This gear turns the kingpin of a steered robot wheel. Datum: the kingpin's axis and the shoulder the gear stands on, heights upward in mm.

The seat above the shoulder is 28.03 in diameter. It carries a key 8 wide and 16 long that stands 3 proud. The driving pinion has 19 teeth of module 1.5 and 20 degrees, 57 from the axis, with its teeth from height 2 to 15. We want a 3:1 reduction.

The chamber is 92 across and runs from height 1.5 to 14.5. In the middle it opens into the bearing bores, 49 wide below and 42 above. One roller bearing ends 1 below the shoulder and another begins at 19. Stay 3 away from both cages; only within 34 diameter may you go nearer to the lower one.

Peak torque is 40 N m, in both directions, in grease. We build 160 a year.

Three to one on 19 teeth means 57 teeth, with a pitch diameter of 85.5 mm and 88.5 mm over the tips, inside the 92 mm chamber. The blank is turned from C45, the keyway broached and the teeth hobbed on the bore, so they run true to the shaft.

The teeth are 12 mm wide, which leaves 0.5 mm to the chamber's floor and lid. Peak torque puts 40 / 0.04275 = 936 N on the mesh, about 125 MPa at the tooth root.

The hub is longer than the rim because of the key. It runs to 16 mm and ends 3 mm short of the upper bearing. Below, a 34 mm collar, 2 mm high, reaches the shoulder inside the lower bearing's cage. The key's 8 mm of straight flank then bears about 120 MPa, and the 28 mm bore is a press fit besides.

Eight 15 mm holes take out some 130 g and leave 4 mm under the teeth.

The part in CadQuery (millimetres):

```python
"""Steering gear."""

import math
import cadquery as cq

MODULE = 1.5
GEAR_TEETH = 57
BACKLASH = 0.12
GEAR_BORE = 28
GEAR_HUB_D = 39
GEAR_HUB_H = 16
GEAR_RIM_Z = 2
GEAR_W = 12
GEAR_HOLE_D = 15
GEAR_HOLE_PCD = 58
GEAR_COLLAR_D = 34  # the gear stands on a collar that lies inside the lower bearing's cage; hub and key end short of the upper one's
KEY_W = 8
KEYWAY_TO = 17.3


def sin(degrees):
    return math.sin(math.radians(degrees))


def cos(degrees):
    return math.cos(math.radians(degrees))


def tan(degrees):
    return math.tan(math.radians(degrees))


def circle_of(pcd, count, start=0, at=(0, 0)):
    return [(at[0] + pcd / 2 * cos(start + 360 * k / count), at[1] + pcd / 2 * sin(start + 360 * k / count)) for k in range(count)]


def boss(d, h):
    return cq.Workplane("XY").circle(d / 2).extrude(h)


def teeth(count):
    """Involute teeth of 20 degrees, the first on +x."""
    pitch_r = MODULE * count / 2
    base, root, tip = pitch_r * cos(20), pitch_r - 1.25 * MODULE, pitch_r + MODULE

    def point(r, turn, side):
        roll = math.acos(min(base / r, 1))
        half = math.degrees((math.pi * MODULE - BACKLASH) / (4 * pitch_r) + tan(20) - math.radians(20) - math.tan(roll) + roll)
        return (r * cos(turn + side * half), r * sin(turn + side * half))

    radii = [root + (tip - root) * k / 4 for k in range(5)]
    outline = cq.Workplane("XY")
    for k in range(count):
        turn = 360 * k / count
        outline = (
            outline.spline([point(r, turn, -1) for r in radii])
            .lineTo(*point(tip, turn, 1))
            .spline([point(r, turn, 1) for r in reversed(radii)])
            .lineTo(*point(root, turn + 360 / count, -1))
        )
    return outline.close()


GEAR_HOLES = circle_of(GEAR_HOLE_PCD, 8, 22.5)

gear = (
    teeth(GEAR_TEETH)
    .extrude(GEAR_W)
    .translate((0, 0, GEAR_RIM_Z))
    .union(boss(GEAR_COLLAR_D, GEAR_RIM_Z))
    .union(boss(GEAR_HUB_D, GEAR_HUB_H - GEAR_RIM_Z).translate((0, 0, GEAR_RIM_Z)))
    .cut(boss(GEAR_BORE, GEAR_HUB_H))
    .cut(cq.Workplane("XY").box(KEYWAY_TO, KEY_W, GEAR_HUB_H, centered=(False, True, False)))
    .cut(cq.Workplane("XY").pushPoints(GEAR_HOLES).circle(GEAR_HOLE_D / 2).extrude(GEAR_HUB_H))
)

result = gear
```
